Floor of a delivery robot's round base, 2,000 a year. Positions are in mm from the robot's centre, y rearward. The underside is 30 above mopped floors.

- Nine M6 posts: (±175,±112), (±58.5,2), (±58.5,84), (0,-109).
- Two pivot blocks at (±113.8,-88), each pressing up with 200 N: M6 at ±12 in y, 5 mm dowels at ±13 in x.
- Battery, 5.6 kg, 100 x 200, centred. Strap: M4 at (0,122), (0,215).
- Wheels 165 x 45 at (±180,0), on 50 mm motor flanges at x ±140; they drop out downward.
- Casters swing 61 round (±62,-168) and (±98,155).
- M6 rubber stops: (±137.5,40), (±137.5,-147), (±150,-180).
- M4 skirt studs: (±218,±80).
- M3 switch screws: (±172,-129), (±192,-129).
- Bumper springs, bore 7.6, start at (±166,-138) and point forward.
- Skirt inside radius 247; its front half moves 6 rearward.

Almost everything here is a flat pattern of holes and openings, so I laser cut it from 4 mm S235 and zinc plate it. Four millimetres also gives the M3 and M4 screws and the M6 rubber stops a thread in the plate itself.

The outline is a 243 mm radius. In front it is cut back to a 247 mm arc centred 6 mm rearward, so the skirt lands on the rim at the end of its stroke.

Each wheel has a 58 x 172 mm opening, joined to one of 48 x 56 mm for the motor flange, so an unbolted motor drops straight out. The caster bays have a 70 mm radius, 9 mm more than the casters sweep; the front two run into one.

The dowel holes are reamed to 5.12 mm, which leaves room for the zinc and for small errors of position.

A tongue holds each spring. At its root it is 6.8 mm wide, 7.9 across corners, and grips the 7.6 mm bore.

The part in build123d (millimetres):

```python
"""Base plate."""

import math
from build123d import *

WALL = 3
BASE_R = 250
LUGS = [(-218, -80), (-40, -224), (40, -224), (218, -80)]
LOW_LUGS = LUGS[::3]
BUMPER_TRAVEL = 6
BUMPER_X = 182
BUMPER_Y = -129
BUMPER_SCREWS = 20
RETURN_X = 166
RETURN_Y = -138
RETURN_D = 9
TONGUE_L = 22
TONGUE_W = 6.2
TONGUE_GRIP = 6.8
WHEEL_D = 165
TYRE_W = 45
TRACK = 360
MOTOR_X = TRACK / 2 - 40
CASTER_ROOM = 70
FRONT_CASTER, REAR_CASTER = (62, -168), (98, 155)
PIVOT_Y = -88
PIVOT_W = 40
PIVOT_SCREWS = 24
PIVOT_DOWELS = 26
DOWEL_D = 5
DOWEL_PLAY = 0.12
BUSH_FLANGE = 1
END_FLOAT = 0.4
SLEEVE_L = PIVOT_W + 2 * BUSH_FLANGE + END_FLOAT
CARRIER_T = 5
PIVOT_X = MOTOR_X - CARRIER_T - SLEEVE_L / 2
STOP_Y = (40, -147)
CUSHION = (150, -180)
PLATE_T = 4
PLATE_R = 243
OUTER_POSTS = (350, 224)
GUIDE_POSTS = [(58.5, 2), (58.5, 84)]
STOP_POST = (0, -109)
STRAP_SCREWS = [(0, 122), (0, 215)]
CLEAR = {3: 3.4, 4: 4.5, 5: 5.5, 6: 6.6}
CUT, KEEP = Mode.SUBTRACT, Mode.INTERSECT
SIDES = [Location(), Rot(0, 0, 180)]  # left and right, or front and rear


def grid(size, y=0):
    """The four corners of a pattern about (0, y)."""
    return [(i * size[0] / 2, y + j * size[1] / 2) for i in (-1, 1) for j in (-1, 1)]


def both_ends(points):
    """Points of the front, then the same turned to the rear."""
    return [*points, *((-x, -y) for x, y in points)]


def mirrored(points):
    """A half outline, followed by its mirror image."""
    return [*points, *((-x, y) for x, y in points[::-1] if x)]


def both_sides(points):
    """Points of the left, then their mirror images on the right."""
    return [*points, *((-x, y) for x, y in points)]


CASTERS = both_sides([FRONT_CASTER]) + both_sides([REAR_CASTER])
POSTS = [*grid(OUTER_POSTS), *both_sides(GUIDE_POSTS), STOP_POST]
STOPS = both_sides([(MOTOR_X - CARRIER_T / 2, y) for y in STOP_Y]) + both_sides([CUSHION])
BLOCK_SCREWS, BLOCK_DOWELS = [(0, s * PIVOT_SCREWS / 2) for s in (-1, 1)], [(s * PIVOT_DOWELS / 2, 0) for s in (-1, 1)]
BLOCK_HOLES, DOWEL_HOLES = (both_sides([(PIVOT_X + u, PIVOT_Y + v) for u, v in points]) for points in (BLOCK_SCREWS, BLOCK_DOWELS))
BUMPERS = [(BUMPER_X, BUMPER_Y), (-BUMPER_X, BUMPER_Y)]
BUMPER_HOLES = [(x + s * BUMPER_SCREWS / 2, y) for x, y in BUMPERS for s in (-1, 1)]
RETURN_SEATS = both_sides([(RETURN_X, RETURN_Y)])


def holes(points, d):
    """A sketch of like holes."""
    with BuildSketch() as pattern:
        with Locations(points):
            Circle(d / 2)
    return pattern.sketch


def plate_rim():
    """Round, and cut back in front to the skirt's inside at the end of the bumper's stroke."""
    with BuildSketch() as rim:
        Circle(PLATE_R)
        with Locations((0, BUMPER_TRAVEL)):
            Circle(BASE_R - WALL, mode=KEEP)
        with Locations(RETURN_SEATS):  # a notch and a tongue for each bumper spring
            Rectangle(RETURN_D + 6, 60, align=(Align.CENTER, Align.MAX), mode=CUT)
            Polygon(*mirrored([(1.5, -TONGUE_L), (TONGUE_W / 2, 2 - TONGUE_L), (TONGUE_W / 2, -5), (TONGUE_GRIP / 2, -3), (TONGUE_GRIP / 2, 0)]), align=None)
    return rim.sketch


with BuildPart() as plate:
    with BuildSketch() as plan:
        add(plate_rim())
        for x, y in CASTERS:  # a bay for each caster; the front two run into one
            with Locations(Pos(x, y) * Rot(0, 0, math.degrees(math.atan2(y, x))) * Pos(50, 0)):
                SlotCenterToCenter(100, 2 * CASTER_ROOM, mode=CUT)
        with Locations((0, STOP_POST[1] - 16)):
            Rectangle(2 * FRONT_CASTER[0], 130, align=(Align.CENTER, Align.MAX), mode=CUT)
        fillet([v for v in plan.vertices() if math.hypot(v.X, v.Y) > PLATE_R - 2 and abs(v.Y) > 165], 3)
        for side in SIDES:  # an unbolted motor drops out through here, with its lead
            with Locations(side * Pos(TRACK / 2, 0)):
                RectangleRounded(TYRE_W + 13, WHEEL_D + 7, 10, mode=CUT)
            with Locations(side * Pos(MOTOR_X, 0)):
                RectangleRounded(48, 56, 4, mode=CUT)
        add(holes([*POSTS, *BLOCK_HOLES], CLEAR[6]), mode=CUT)
        add(holes(DOWEL_HOLES, DOWEL_D + DOWEL_PLAY), mode=CUT)  # reamed
        add(holes(STOPS, 6), mode=CUT)  # tapped M6
        add(holes([*both_ends(LOW_LUGS), *STRAP_SCREWS], 4), mode=CUT)  # tapped M4
        add(holes(BUMPER_HOLES, 3), mode=CUT)  # tapped M3
    extrude(amount=PLATE_T)

result = plate.part
```
